A thin disc heater, Ø119 mm, burns out wherever it isn't held flat. Seven disc springs push it upward against a heat spreader, and I need the piece that goes between the springs and the heater.

All positions are from the heater's axis. The springs sit at the centre and on radius 48 mm at 30, 90, 150, 210, 270 and 330°. Each gives 210 N through its outer rim, Ø8, and has an M4 stud through it. Also on radius 48, two sensors with hexagons 6 mm across flats pass through at 0 and 60°, and the heater's Ø7 lead bush at 180°. The pan round it all is Ø121.8 inside. The heater runs at 380 °C, and its sheath must not be scratched. The press for the 5,000 a year is limited to 63 tonnes.

Seven points of force have to become an even pressure, so this is a flat disc as wide as the heater, Ø119. The 1,470 N spreads to about 0.13 MPa on average.

At 380 °C aluminium would creep under the springs; 304 stainless keeps its strength and does not scale. The thickness is 1.5 mm. Blanking and piercing in one stroke cuts 548 mm of edge, and 548 × 1.5 × 450 MPa is 370 kN, or 38 tonnes. Twice the thickness would need 75 and is out of reach.

The stud holes are 4.5 mm, so each spring's Ø8 rim bears on solid metal. The three other holes are 8 mm: 0.5 mm clear of the hexagons' corners, which are 6.9 mm across, and 0.5 mm of the bush. The disc is tumbled afterwards, so that no burr marks the heater.

The model, in OpenSCAD:

```openscad
// Pressure plate.

$fn = 192;

BOLT_R = 48;
STUD_ANGLES = [90, 210, 330];
HEATER_D = 119;
PRESSURE_T = 1.5;

function polar(radius, angle) = radius * [cos(angle), sin(angle)];

STUDS = [for (a = STUD_ANGLES) polar(BOLT_R, a)];
SHORT_STUDS = [[0, 0], for (a = STUD_ANGLES) polar(BOLT_R, a + 60)];
CLAMPS = concat(STUDS, SHORT_STUDS);
LEADS = [for (a = [0, 60, 180]) polar(BOLT_R, a)];

PRESSURE_HOLES = [[CLAMPS, 4.5], [LEADS, 8]];

module pierce(holes) {
    for (hole = holes, point = hole[0])
        translate(point)
            circle(d = hole[1]);
}

module blank(d, thickness, holes) {
    linear_extrude(height = thickness)
        difference() {
            circle(d = d);
            pierce(holes);
        }
}

blank(HEATER_D, PRESSURE_T, PRESSURE_HOLES);
```
